- Thermal louvers on a spacecraft open and shut to hold its electronics at an even temperature. This is the shaft that one pair of blades turns on, through 90°.
- Datum: the middle of the shaft. Plain PTFE bushes of 4.1 mm bore lie at 194.7 to 197.7 mm on each side.
- At the middle sits a temperature-driven coil, 20 mm long and 7 g, with a hub of 4.04 mm bore. Its housing has 5 mm clearance holes 15 mm each side of the middle.
- The two blades, 177 mm long and 6 g each, are bonded on between coil and bushes, and end 0.2 mm short of each bush.
- The coil's torque is tiny, so drag and weight must be low.
- Launch gives 6 g across the shaft. It then works dry in vacuum.
- 264 a year, 66 on each craft.

The bushes fix a 4 mm diameter, and the count makes weight matter. A solid steel shaft would weigh about 39 g. A tube with a 0.4 mm wall weighs 14 g, which saves 1.7 kg on each craft. Stainless 304 runs smoothly in PTFE without oil and doesn't rust in storage.

It is stock tube, sawn to 398 mm and deburred. That leaves 1.3 mm beyond each bush. The bonded blades meet the bushes after 0.2 mm of end play, so it can't drop out. There are no flats or cross holes: hub and blades are bonded, and can be set to angle before the adhesive cures.

Under its own weight with blades and coil the tube sags about 0.2 mm, clear of the housing's 0.5 mm gap. At 6 g it would sag six times as far, about 1.2 mm, so during launch it rests on the edges of those holes. That contact is to be checked on the shaker.

CAD program (CadQuery, mm):

```python
"""Louver spindle. z runs along it from one end; the brief's datum, the middle, is at z = 199."""

import cadquery as cq

SPINDLE = (4, 0.4)
SPINDLE_L = 398


def tube(size, length):
    """A sawn tube (diameter, wall) along z."""
    d, wall = size
    return cq.Workplane("XY").circle(d / 2).circle(d / 2 - wall).extrude(length)


def make_louver_spindle():
    return tube(SPINDLE, SPINDLE_L)


result = make_louver_spindle()
```
